Please design the end members of a suction gripper's frame. Two long rails, 40 mm high, run parallel under a flat aluminium plate, with 500 mm between their inner faces. At each end a member lies across between them and keeps the plate from bending.

It is held from above by two M8 screws through the plate, 160 mm either side of the middle. On one of the two, a small sensor amplifier hangs underneath on one M8 screw, and customers will want to shift it. The member itself may not stand lower than the long rails, since cup bars are fixed under them. Loads are light, a few hundred newtons at most. Keep it light: it travels with the robot's hand. 600 a year.

Fixings above and below, one of them movable, suggest a slotted profile instead of a drilled bar. A 40 x 40 mm section with an 8 mm slot in each side matches the long rails' height. It takes M8 slot nuts anywhere along its length, so it needs no holes or threads of its own.

Extruded 6063-T6 is a stock item, and sawing to length is the only operation. The length is 499 mm: half a millimetre stays free at each end, so saw tolerance can't push the long rails apart. The plate ties the frame together, and the ends carry no load.

The section is hollowed by its slots and a 6.8 mm core hole, which keeps metal at the corners, where it stiffens the plate best for its weight.

The model, in FreeCAD:

```python
"""Cross rail."""

import FreeCAD as App
import Part
from FreeCAD import Vector

GRIP_W = 580
RAIL = 40
RAIL_SLOT, RAIL_LIP, RAIL_ROOM, RAIL_DEEP, RAIL_CORE = 8.2, 4.3, 20, 12.2, 6.8
CROSS_RAIL_L = GRIP_W - 2 * RAIL - 1


def rail_section():
    """The corners of a 40 x 40 slot 8 profile, anticlockwise."""
    h, lip, floor = RAIL / 2, RAIL / 2 - RAIL_LIP, RAIL / 2 - RAIL_DEEP
    slot = [(h, -RAIL_SLOT / 2), (lip, -RAIL_SLOT / 2), (lip, -RAIL_ROOM / 2), (lip - 3, -RAIL_ROOM / 2), (floor, -5)]
    quarter = [(h, 2 - h), *slot, *[(x, -y) for x, y in slot[::-1]], (h, h - 2)]
    return [App.Rotation(Vector(1, 0, 0), angle).multVec(Vector(0, x, y)) for angle in range(0, 360, 90) for x, y in quarter]


length = CROSS_RAIL_L

points = rail_section()
profile = Part.Face(Part.makePolygon(points + points[:1]))
profile.translate(Vector(-length / 2, 0, 0))
bar = profile.extrude(Vector(length, 0, 0))
core = Part.makeCylinder(RAIL_CORE / 2, length, Vector(-length / 2, 0, 0), Vector(1, 0, 0))

result = bar.cut(core)
Part.show(result)
```
